Compressed air turns this rotor, and with it the crank of an orbital sander, at up to 10,000 rpm and 0.33 N m. It slides over a 10 mm shaft with a round-ended key 3 mm wide and 10 mm long, and runs between two iron end plates 18 mm apart. Round it lies a chamber bore of 38 mm, whose centre is 1.9 mm off the shaft's. Five vanes, 3 mm thick and 8.2 mm wide, must slide freely in it and retreat fully at the narrow side; a channel in one end plate brings air in at 9 mm radius to push them out. No oil is promised in the air, and the motor may warm by 30 K. Quantity: 300 a year.

With no sure supply of oil, the slots themselves should be slippery, so I take acetal. The load allows it: 0.33 N m on a 5 mm radius is 66 N, about 8 MPa on the side of the key. A diameter of 34 mm leaves 0.1 mm to the chamber at its narrow side; warming by 30 K uses 0.06 of that. The length leaves 0.07 mm at each end. Five slots of 3.1 mm run in to a round bottom 7 mm from the axis. That takes a vane right in, lets the 9 mm air channel reach its root, and leaves nearly 2 mm over the shaft. The keyway lies midway between two slots, where the hub is strongest. The blank is turned and broached, and each slot is milled half from either end so that the cutter stays short.

The part in CadQuery (millimetres):

```python
"""Air motor rotor."""

import cadquery as cq

KEYS = {10: (3, 1.4), 14: (5, 2.3), 19: (6, 2.8), 22: (6, 2.8)}  # DIN 6885: shaft -> key's width, keyway's depth in the hub

B6900 = (10, 22, 6)
LINER_H = 18
ROTOR_D = 34
VANES = 5
VANE_SLOT = 3.1
VANE_ROOT = 8.5
END_PLAY = 0.07


def keyway(shaft, start, end):
    width, depth = KEYS[shaft]
    return (
        cq.Workplane("XY", origin=(0, 0, start))
        .box(shaft / 2 + depth, width, end - start, centered=(False, True, False))
    )


def radial_slots(width, root, tip, count, height):
    """Round-bottomed slots from the radius of their bottom's centre outward."""
    return (
        cq.Workplane("XY")
        .polarArray((root + tip) / 2, 180 / count, 360, count)
        .slot2D(tip - root + width, width)
        .extrude(height)
    )


rotor = (
    cq.Workplane("XY", origin=(0, 0, END_PLAY))
    .circle(ROTOR_D / 2)
    .circle(B6900[0] / 2)
    .extrude(LINER_H - 2 * END_PLAY)
    .edges("%CIRCLE")
    .chamfer(0.3)
    .cut(keyway(B6900[0], 0, LINER_H))
    .cut(radial_slots(VANE_SLOT, VANE_ROOT, ROTOR_D, VANES, LINER_H))
)

result = rotor
```
